- Closes the battery bay on the underside of a child's remote. Toy standards ask that it opens only with a tool and that its screws can't be lost.
- Datum: outer face of the remote, z inward; x along the remote from the bay's middle.
- Recess for the door: 1.5 mm deep. Its outline joins a rectangle of 52.7 x 24.7 mm, corners 1.5 mm, and a round-ended slot 68.3 mm long and 7.3 wide.
- The cells touch the plane z = 1.5.
- At x = -30.5 and 30.5 the recess continues as 7.2 mm holes down to z = 3. Under them, M2 threads run from z = 6.6 to 9.6.
- M2 x 8 screws: head 4 mm across and 1.6 high. A retaining washer on each screw sits at z = 6.1 when it is tight.
- Nothing may stand out of the outer face.
- Falls from 850 mm; 100,000 a year.

The recess leaves little freedom in outline: the plate follows it with 0.15 mm of gap all round and is 1.5 mm thick, just up to the cells. What remains to settle is the screws.

Their heads need 1.6 mm of depth, more than the plate has. Two bosses, 6.9 mm across, therefore reach inward to z = 3. Each has a well 4.4 mm wide from outside, with a floor from z = 1.6 to 3, so the head ends flush.

The hole in that floor is 2.2 mm, and the washer can't pass it. Backing out, the screw travels from 6.1 to 3.0, which is 3.1 mm. It needs 3.0 to leave its thread, so the door comes free with both screws still in it.

ABS takes the falls and matches a moulded remote. Wells and bosses all open along z, and the gate is on the inner face, between the cells, where nobody sees it.

The part in CadQuery (millimetres):

```python
"""Battery door."""

from math import radians, tan
import cadquery as cq

DRAFT = 0.75
CAPTIVE = dict(clear=2.2, well=4.4, tube=7)  # battery door
WELL_FLOOR = 1.4
BAY = (50, 22)
DOOR_T = 1.5
DOOR_BOSS = 3
DOOR_SCREWS = ((30.5, 0), (-30.5, 0))


def screw_wells(at, mouth, floor, screw):
    """The sunk seats of the screws' heads, wider toward the mouth."""
    depth = floor - WELL_FLOOR - mouth
    wide = screw["well"] / 2 + depth * tan(radians(DRAFT))
    return (
        cq.Workplane("XY", origin=(0, 0, mouth))
        .pushPoints(at)
        .circle(wide)
        .extrude(depth, taper=DRAFT)
    )


door = (
    cq.Workplane("XY")
    .box(BAY[0] + 2.4, BAY[1] + 2.4, DOOR_T, centered=(True, True, False))
    .edges("|Z")
    .fillet(1.5)
)
ears = (
    cq.Workplane("XY")
    .slot2D(2 * DOOR_SCREWS[0][0] + CAPTIVE["tube"], CAPTIVE["tube"])
    .extrude(DOOR_T)
)
bosses = (
    cq.Workplane("XY", origin=(0, 0, DOOR_T))
    .pushPoints(DOOR_SCREWS)
    .circle((CAPTIVE["tube"] - 0.1) / 2)
    .extrude(DOOR_BOSS - DOOR_T)
)

result = (
    door.union(ears)
    .union(bosses)
    .cut(screw_wells(DOOR_SCREWS, -1, DOOR_BOSS, CAPTIVE))
    .faces(">Z")
    .workplane(origin=(0, 0, 0))
    .pushPoints(DOOR_SCREWS)
    .hole(CAPTIVE["clear"])
)
```
